This wheel centre for a small indoor robot car carries a hollow rubber tyre and pushes onto a plastic shaft: a 5.4 mm round with flats 3.6 mm apart, 7.9 mm long, tapering 0.6 degrees a side from its shoulder. The round is held to ±0.04 mm. Taking that shoulder as zero, the tyre's middle lies at 17.6 mm. Its two beads are 1.5 mm thick, with outer faces at 7.2 and 28 mm and a 47.5 mm bore that should be stretched about 3 %. Outside them are recesses for 52 mm flanges, and each bead has two opposite keyways, 3 mm wide and 50.8 mm across. Screw heads on the gearbox reach 4.3 mm, at 19 to 25 mm from the axis. The wheel bears 2.7 N, 1.4 N of sideways scrub at the 32.5 mm tread radius and 0.078 N m. It is a visible part, and 80,000 are needed a year.

ABS moulds with a good face and has enough give for a press fit. The barrel between the lips can't draw along the axis, so two slides form it; cavity and core do the rest.

The seats are 49 mm across, which stretches the beads by 3 %. Lips 2 mm thick and 52 mm across hold them outside, and low ribs hold them inside. As rubber relaxes, two keys in each seat drive the tyre, not friction alone. The inner lip begins at 5.2 mm, 0.9 mm clear of the screw heads.

Five tapered spokes join barrel and hub. They are hollow behind, with a 1.1 mm rib down each edge, so their walls run from 0.9 mm at the ribs' back edges, where draft thins them, to 2 mm at the spokes' outer ends. Webs tie those ribs to the 11.25 mm hub. Left solid, the ring round the face's sunken middle would be 2.4 to 3 mm thick, and the face could sink there. So each spoke's hollow reaches in to 1.2 mm from that ring's inner side. The hollows would then meet above the webs, where the core couldn't draw, so each web runs on up through that gap to the back of the face. Beside the webs the core narrows to 0.3 mm at its tips, so it is a hardened insert that can be replaced. At the five webs the ring is still 2.5 to 3.1 mm thick, and the hub's wall is 3 to 4.3 mm, so the face can still sink there. It gets a fine spark-eroded texture to hide that.

The socket follows the shaft's taper, 0.08 mm tight on the round and 0.01 mm on the flats, with relieved corners. Its round must be held to ±0.04 mm, like the shaft's, which leaves it 0 to 0.16 mm tight. It runs on past the shaft to core out the hub. The raised cap and five studs are decoration.

The model, in build123d:

```python
"""Rim."""

import math
from build123d import *

GEARBOX_Y = 39.6  # middle plane of a gearbox
SIDES = (1, -1)
DRAFT, FINE_DRAFT = 1, 0.6  # the finer one for holes, seats and thin walls
SLOPE, FINE_SLOPE = (math.tan(math.radians(angle)) for angle in (DRAFT, FINE_DRAFT))
CROSS_Y = 22.3
DISC_T = 3
SHAFT_D = 5.4
SHAFT_FLATS = 3.6
SHAFT_L = 36.8
FLAT_L = 7.9
SOCKET_GRIP = (0.08, 0.01)  # the socket is this tight on the shaft's round and on its flats
SOCKET_RELIEF_AT, SOCKET_RELIEF_D = (2.2, 1.8), 1.6  # round reliefs take the notch out of the socket's corners
RUN, END_PLAY, LEAD_IN = 0.2, 0.1, 0.3  # loose play, end play and chamfer of the mouldings
RIM_D, RIM_BACK, RIM_FACE, RIM_LIP_R = 52, 5.2, 30, 0.6
LIP_T, LIP_ROOT_R = 2, 0.4  # the lips lie inside the tyre; the outer one keeps a wall behind the step in its face
SEAT_D, RIM_WALL = 49, 1.2
BEAD_T = 1.5
BEAD_RIB_H = 1
BEAD_KEY_W, BEAD_KEY_H = 3, 0.9  # two keys in each seat drive the tyre when its rubber has relaxed
LEDGE_R, LEDGE_Z, LIP_STEP = 21, (23.5, 24.8), (24.3, 29)
HUB_D = 11.25
SPOKES, SPOKE_TIP_W, SPOKE_TAPER, SPOKE_VALLEY_R = 5, 5.6, 13, 3.5
SPOKE_FACE = ((9, 28.8), (16, 28.4), (22.3, 27.3))  # the crown of the star
SPOKE_BACK, SPOKE_RIB = 17, 1.1
DISH_R, DISH_Z, HUB_CAP_D, HUB_CAP_Z = 8.3, 23.8, 9.5, 26.6
STUD_R, STUD_D, STUD_H = 6.5, 1.3, 1.6
SHOULDER_Z = SHAFT_L / 2 - FLAT_L
DISC_HUB_L = GEARBOX_Y - SHOULDER_Z - CROSS_Y - DISC_T / 2  # with DISC_T, the depth of the socket's corner reliefs
TYRE_Z = (RIM_BACK + RIM_FACE) / 2
FOOT = (Align.CENTER, Align.CENTER, Align.MIN)


def polar(radius, degrees):
    return radius * math.cos(math.radians(degrees)), radius * math.sin(math.radians(degrees))


def both_sides(*places):
    """Each place and its mirror image across the x axis."""
    return sorted({(x, side * y) for x, y in places for side in SIDES})


def four_corners(*places):
    return both_sides(*[(end * x, y) for x, y in places for end in SIDES])


def double_d(diameter, flats, plane=Plane.XY):
    """A circle with two flats, which face +y and -y."""
    with BuildSketch(plane) as section:
        Circle(diameter / 2)
        Rectangle(2 * diameter, flats, mode=Mode.INTERSECT)
    return section.sketch


def lead_in(diameter):
    """The chamfer at the mouth of a bore that opens toward z = 0."""
    with BuildPart() as mouth:
        Cone(diameter / 2 + LEAD_IN, diameter / 2 - END_PLAY, LEAD_IN + END_PLAY, align=FOOT)
    return mouth.part


def cored_hole(diameter, length, led_in=False):
    """A moulded hole of that diameter at its far end; it opens toward z = 0."""
    mouth = diameter + 2 * length * FINE_SLOPE
    with BuildPart() as pin:
        Cone(mouth / 2, diameter / 2, length, align=FOOT)
        if led_in:
            add(lead_in(mouth))
    return pin.part


def shaft_section(z, less=(0, 0)):
    """The TT standard shaft, 5.4 x 3.6, at z from its shoulder. Shaft and sockets have the same slight taper."""
    taper = 2 * z * FINE_SLOPE
    return double_d(SHAFT_D - taper - less[0], SHAFT_FLATS - taper - less[1], Plane.XY.offset(z))


def shaft_socket(depth):
    """The socket for the shaft, which opens toward z = 0: lead-in, grip and corner reliefs."""
    with BuildPart() as socket:
        loft([shaft_section(0, (-2 * LEAD_IN, -2 * LEAD_IN)), shaft_section(LEAD_IN, SOCKET_GRIP), shaft_section(depth, SOCKET_GRIP)], ruled=True)
        with Locations(four_corners(SOCKET_RELIEF_AT)):
            add(cored_hole(SOCKET_RELIEF_D, DISC_HUB_L + DISC_T))
    return socket.part


def star(z, inset=0):
    """The five tapered spokes at height z; they are widest where the mould parts."""
    inset += abs(z - LEDGE_Z[0]) * SLOPE
    tip_r, taper, gap = SEAT_D / 2, math.radians(SPOKE_TAPER), math.pi / SPOKES
    half_tip = SPOKE_TIP_W / 2 - inset / math.cos(taper) - (tip_r - SPOKE_FACE[-1][0]) * math.tan(taper)
    valley = (half_tip + tip_r * math.tan(taper)) / (math.sin(gap) + math.cos(gap) * math.tan(taper))
    corners = [Vector(x, y).rotate(Axis.Z, 360 * k / SPOKES) for k in range(SPOKES) for x, y in ((tip_r, -half_tip), (tip_r, half_tip), polar(valley, 180 / SPOKES))]
    with BuildSketch(Plane.XY.offset(z)) as spokes:
        Polygon(*corners, align=None)
        fillet(vertices().sort_by_distance((0, 0))[:SPOKES], SPOKE_VALLEY_R + inset)
    return spokes.sketch


lip_r, seat_r = RIM_D / 2, SEAT_D / 2
bore = seat_r - RIM_WALL - END_PLAY
(dish_top_r, face_z), _, (spoke_r, spoke_z) = SPOKE_FACE
dish_back = DISH_Z - RIM_WALL
hub_root = HUB_D / 2 + dish_back * FINE_SLOPE
with BuildPart() as channels:  # the spokes are hollow behind, with a rib down each edge
    with BuildSketch(Plane.XZ):
        Polygon((0, SPOKE_BACK), (seat_r, SPOKE_BACK), (seat_r, LEDGE_Z[0]), (LEDGE_R, LEDGE_Z[0]), (LEDGE_R - END_PLAY, spoke_z - RIM_WALL),
                (dish_top_r + RIM_WALL - RUN, face_z - RIM_WALL - END_PLAY), (DISH_R + RIM_WALL - RUN, dish_back), (0, dish_back), align=None)  # leaves a thin ring round the dish
    revolve(axis=Axis.Z)
    loft([star(SPOKE_BACK, SPOKE_RIB - 2 * (LEDGE_Z[0] - SPOKE_BACK) * SLOPE), star(RIM_FACE, SPOKE_RIB)], ruled=True, mode=Mode.INTERSECT)
    with BuildSketch(Plane.XY.offset(face_z)):  # webs from the hub to the spokes' ribs stay standing, up to the back of the face
        with PolarLocations(hub_root - 2 * RUN, SPOKES, start_angle=180 / SPOKES):
            Rectangle(dish_top_r + RIM_WALL + SPOKE_RIB + 2 * RUN - hub_root, SPOKE_RIB + 2 * (face_z - dish_back) * SLOPE, align=(Align.MIN, Align.CENTER))
    extrude(amount=SPOKE_BACK - face_z, taper=DRAFT, mode=Mode.SUBTRACT)
with BuildPart() as rim:
    with BuildSketch(Plane.XZ):  # the spider's crown, dish and cap, with a fine spark-eroded texture against sink marks
        with BuildLine():
            ThreePointArc(*SPOKE_FACE)
            Polyline(SPOKE_FACE[-1], (bore - RUN, LEDGE_Z[1] - RUN), (seat_r - RIM_WALL / 2, LEDGE_Z[1] - RUN), (seat_r - RIM_WALL / 2, SPOKE_BACK), (0, SPOKE_BACK), (0, HUB_CAP_Z),
                     (HUB_CAP_D / 2 - LEAD_IN, HUB_CAP_Z), (HUB_CAP_D / 2, DISH_Z), (DISH_R, DISH_Z), SPOKE_FACE[0])
        make_face()
    revolve(axis=Axis.Z)
    loft([star(z) for z in (SPOKE_BACK, LEDGE_Z[0], RIM_FACE)], ruled=True, mode=Mode.INTERSECT)
    add(channels.part, mode=Mode.SUBTRACT)
    with BuildSketch(Plane.XZ):  # barrel, lips and ledge
        Polygon((bore + (LEDGE_Z[0] - RIM_BACK) * SLOPE, RIM_BACK), (lip_r, RIM_BACK), (lip_r, RIM_BACK + LIP_T), (seat_r, RIM_BACK + LIP_T), (seat_r, RIM_FACE - LIP_T), (lip_r, RIM_FACE - LIP_T),
                (lip_r, RIM_FACE), (LIP_STEP[0] + LEAD_IN, RIM_FACE), LIP_STEP, (bore + RUN, LIP_STEP[1] - LEAD_IN), (bore, LEDGE_Z[1]), (LEDGE_R + END_PLAY, LEDGE_Z[1]), (LEDGE_R, LEDGE_Z[0]), (bore, LEDGE_Z[0]), align=None)
        fillet(vertices().sort_by_distance((lip_r, RIM_FACE))[0], RIM_LIP_R)
        fillet(vertices().sort_by_distance((seat_r, RIM_FACE - LIP_T))[0], LIP_ROOT_R)
        with Locations([(seat_r, TYRE_Z + side * (RIM_FACE - TYRE_Z - LIP_T - BEAD_T - BEAD_RIB_H)) for side in SIDES]):  # ribs behind the beads
            Trapezoid(2 * BEAD_RIB_H - RUN, BEAD_RIB_H, 65, rotation=-90, align=(Align.CENTER, Align.MIN))
    revolve(axis=Axis.Z)
    with Locations([(x, y, TYRE_Z + side * (RIM_FACE - TYRE_Z - LIP_T - BEAD_T / 2)) for x, y in both_sides((0, seat_r + BEAD_KEY_H / 2 - END_PLAY)) for side in SIDES]):
        Box(BEAD_KEY_W, BEAD_KEY_H + 2 * END_PLAY, BEAD_T + BEAD_RIB_H)
    Cone(HUB_D / 2, hub_root, dish_back, align=FOOT)
    with Locations((0, 0, DISH_Z)):
        with PolarLocations(STUD_R, SPOKES):
            Cone(STUD_D / 2, STUD_D / 2 - END_PLAY, STUD_H, align=FOOT)
    add(shaft_socket(HUB_CAP_Z - RIM_WALL), mode=Mode.SUBTRACT)  # grips the shaft, and cores the hub beyond it

result = rim.part
```
